- Idle-side pivot of a tilting camera head that works in sea water.
- It is fixed to an aluminium arm 4 mm thick, through a hole 12.2 across with flats 9.2 apart, and must turn with the arm.
- Datum: the arm's outer face. A polymer spherical bush, 12 mm bore, runs from 2 to 12 mm outboard. Behind it a bore of 18 stays free to 27 mm.
- The inner side of the arm has room for an M5 screw head and a washer 15 across.
- Swing 150 degrees, slowly.
- Worst load: the head is driven on to its end stop with 8 N m. The stop acts on this arm 18 mm from the axis, so the pin takes about 440 N.
- One per vehicle, 50 a year.

A polymer bush under water wants a smooth, rustless journal, so the pin is turned from 316 bar, 12 mm across.

The inner end has flats 9 apart that enter the arm's hole, so the arm turns the pin and the wear stays in the bush. Where the flats end, the round part forms a shoulder against the arm's outer face. The flats are 3.7 long in a 4 mm arm. The pin therefore ends 0.3 short, and an M5 screw with its washer clamps the arm, not just the pin's own end.

The 440 N acts at the middle of the bush, 7 mm from the shoulder. With the tapped hole taken out, the flatted section sees 440 × 7 / 124 = 25 MPa, which is little for 316.

The journal runs 22 mm outboard, past the bush and inside the free bore. Both ends are chamfered 0.5, so the pin enters the bush without cutting it.

The model, in OpenSCAD:

```openscad
// Pivot pin.

$fn = 96;

SIDES = [1, -1];  // the two flats, on +y and -y
PITCH = 0.8;  // ISO 261, M5
lead = 0.5;  // lead-in chamfer
cradle_t = 4;
cradle_flats = 9;
tilt_shaft_d = 12;
tilt_end_tap = 10;
pivot_pin_len = 22;
eps = 0.01;

pivot_tip = 0.3 - cradle_t;  // short of the face, so that the end screw clamps

// A rod along z with a chamfer at both ends.
module rod(d, z0, z1, c) {
    rotate_extrude()
        polygon([
            [0, z0],
            [d / 2 - c, z0],
            [d / 2, z0 + c],
            [d / 2, z1 - c],
            [d / 2 - c, z1],
            [0, z1]
        ]);
}

// A hole that starts at z = 0 and runs up.
module drilled(d, depth) {
    translate([0, 0, -eps])
        cylinder(d = d, h = depth + eps);
}

function tap_drill_depth(depth) = depth + 3 * PITCH;

module tapped(m, depth) {
    drilled(m, depth);
    drilled(m - PITCH, tap_drill_depth(depth));
}

// Cutters that leave two flats, open at the lower end.
module flats(across, z0, z1) {
    for (a = SIDES)
        translate([-15, a * (across / 2 + 5) - 5, z0 - eps])
            cube([30, 10, z1 - z0 + eps]);
}

difference() {
    rod(tilt_shaft_d, pivot_tip, pivot_pin_len, lead);
    flats(cradle_flats, pivot_tip, 0);
    translate([0, 0, pivot_tip])
        tapped(5, tilt_end_tap);
}
```
